The barrel of a slim air cylinder that works the clamp on a hand-held drill. All distances are from its front face, which seats on the cylinder head.

- Head: an O-ring, 14.5 x 1 mm, lies in a 14.7 mm groove over the first 1.5 mm. An M16x1 male thread follows, up to 5.4 mm.
- Piston: 17.8 mm, with a 15 x 1.5 mm O-ring in a 15.35 mm groove. Its front face moves from 5.9 to 14.6 mm. It is fitted from behind.
- Return spring: 15 mm outside; its rear end rests on the end cap at 45 mm, and pushes with up to 43 N.
- End cap: M20x0.5 female thread, 3 mm long, then 1 mm of relief up to its floor at 45 mm.
- A gear case slides past, 11.3 mm to one side of the axis.
- Moist shop air at 6.2 bar; the bore is greased.
- 1,000 are needed yearly.

Moist air and a sliding O-ring ask for a smooth bore that doesn't rust. Brass gives both and turns quickly from bar; the barrel is nickel plated.

The bore is 18 mm. It leaves the piston 0.1 mm a side and squeezes its ring from 1.5 to 1.33 mm. The outside is 20 mm from end to end, so the cap's thread is cut straight into it and the gear case passes 1.3 mm away. Pressure asks little of the 1 mm wall: 0.62 × 9 / 1 = 5.6 MPa.

The head's thread is smaller than the bore, so the front narrows to M16 and the piston goes in from the back. A 1 mm taper there, opening to 18.5 mm, leads its ring in.

At the front, a 16.3 mm land squeezes the head's ring from 1 to 0.8 mm. The mouth opens to 16.8 mm at 20 degrees a side, so that the ring isn't cut as the barrel is screwed on.

CAD program (FreeCAD, mm):

```python
"""Cylinder barrel."""

from math import radians, tan

import FreeCAD as App
import Part
from FreeCAD import Vector


def steps(*parts, start=0):
    """A turned outline (z, diameter) from steps (diameter, length) and cones (from, to, length)."""
    points = []
    for *sizes, length in parts:
        end = round(start + length, 3)
        points += [(start, sizes[0]), (end, sizes[-1])]
        start = end
    return list(dict.fromkeys(points))


def led_in(d, length, angle):
    """The steps of a bore that an O-ring slides into: its lead-in and its land."""
    lead = round(LEAD_IN / 2 / tan(radians(angle)), 2)
    return (d + LEAD_IN, d, lead), (d, length - lead)


LEAD_IN = 0.5
TURNED_LEAD = 20
RELIEF = 1.5
TUBE_OD = 20
BORE = 18
BARREL_L = 45
BARREL_THREAD = 16
BARREL_BORE = steps(*led_in(16.3, RELIEF, TURNED_LEAD), (BARREL_THREAD, 3.9), (BORE, BARREL_L - 6.4), (BORE, 18.5, 1))  # the piston goes in from behind


def half(outside, inside):
    """The half section of a turned piece."""
    points = [Vector(d / 2, 0, z) for z, d in outside + inside[::-1]]
    return Part.Face(Part.makePolygon(points + points[:1]))


outside = steps((TUBE_OD, BARREL_L))
inside = BARREL_BORE

piece = half(outside, inside).revolve(Vector(0, 0, 0), Vector(0, 0, 1), 360)

result = piece
Part.show(result)
```
